Wanted: the compound gear that takes the drive from a toy's small motor to the next gear. Axial positions x are from the toy's mid-plane.

- Axis: a fixed steel pin of 2 mm. Bosses limit the gear to x 4.0 to 9.7.
- Motor pinion: acetal, 10 teeth, module 0.5, 20 degrees, shifted out by 0.3 module; x 6.4 to 10.0; centre distance 10.5.
- Driven wheel: acetal, 36 teeth, module 0.5, shifted in by 0.3; x 4.6 to 6.9; centre distance 11.5.
- Speed about 3,100 rpm, both ways. Torque 2 mN m, and 2.5 when the overload clutch further on slips.
- It should run quietly in silicone grease indoors.
- 100,000 a year.

The centre distances settle the teeth. 10.5 at module 0.5 means 42 teeth in the pair, so the wheel has 32. 11.5 means 46, so the small gear has 10. To match their mates, the wheel is shifted in and the small gear out by 0.3 module. The outward shift also strengthens the ten-tooth gear's roots.

Both neighbours are acetal, so I use nylon, PA6, which wears less against it than acetal on acetal. Loads are light: 2.5 mN m at a 2.5 pitch radius is 1 N on a tooth. One moulding with both sets of teeth is therefore strong enough and needs no joint.

The small gear is 3.2 wide and covers the driven wheel's 2.3. The wheel is 2.2 wide and starts 0.5 beyond that neighbour. Together they leave 0.3 of end play. The bore is 2.1 and runs straight on the pin.

The part in CadQuery (millimetres):

```python
"""First gear, drawn along its axis: z = 0 is the small gear's free end, at x 4.2 in the toy, and +z is +x."""

import math
import cadquery as cq

MODULE, SHIFT, BACKLASH = 0.5, 0.3, 0.08  # pinions are shifted out and wheels in
PINION = 10
FIRST_WHEEL = 32
PINION_TIP = 0.9
GEAR_PIN = 2
GEAR_BORE = GEAR_PIN + 0.1
FIRST_GEAR = (4.2, 3.2, 2.2)


def tip_radius(teeth, module=MODULE):
    return module * (teeth / 2 + 1 - SHIFT)


def toothed(plane, teeth, module, addendum):
    """An involute gear's outline, 20 degrees, with a tooth on +x."""
    pitch, shift = module * teeth / 2, SHIFT if teeth == PINION else -SHIFT
    base, root = pitch * math.cos(math.radians(20)), pitch + module * (shift - 1.25)
    tip = pitch + module * (shift + addendum) if teeth == PINION else tip_radius(teeth, module)
    middle = 0.55 * base + 0.45 * tip

    def involute(r):
        return math.sqrt((r / base) ** 2 - 1) - math.acos(base / r)

    def half(r):
        thickness = module * (math.pi / 2 + 2 * shift * math.tan(math.radians(20))) - BACKLASH / 2
        return thickness / (2 * pitch) + involute(pitch) - involute(max(r, base))

    def point(r, way, tooth):
        angle = 2 * math.pi * tooth / teeth + way * half(r)
        return r * math.cos(angle), r * math.sin(angle)

    outline = plane.moveTo(*point(root, 1, -1))
    for k in range(teeth):
        outline = (
            outline.lineTo(*point(root, -1, k))
            .lineTo(*point(base, -1, k))
            .threePointArc(point(middle, -1, k), point(tip, -1, k))
            .lineTo(*point(tip, 1, k))
            .threePointArc(point(middle, 1, k), point(base, 1, k))
            .lineTo(*point(root, 1, k))
        )
    return outline.close()


def gear(layers, bore, module=MODULE, addendum=PINION_TIP):
    """Toothed layers (teeth, from, to) on a round bore."""
    part = cq.Workplane("XY")
    for teeth, low, high in layers:
        plane = cq.Workplane("XY", origin=(0, 0, low))
        part = part.union(toothed(plane, teeth, module, addendum).extrude(high - low))
    if bore:
        part = part.cut(cq.Workplane("XY").circle(bore / 2).extrude(20, both=True))
    return part


teeth = FIRST_WHEEL
sizes = FIRST_GEAR

_, pinion, wheel = sizes

result = gear([(PINION, 0, pinion), (teeth, pinion, pinion + wheel)], GEAR_BORE)
```
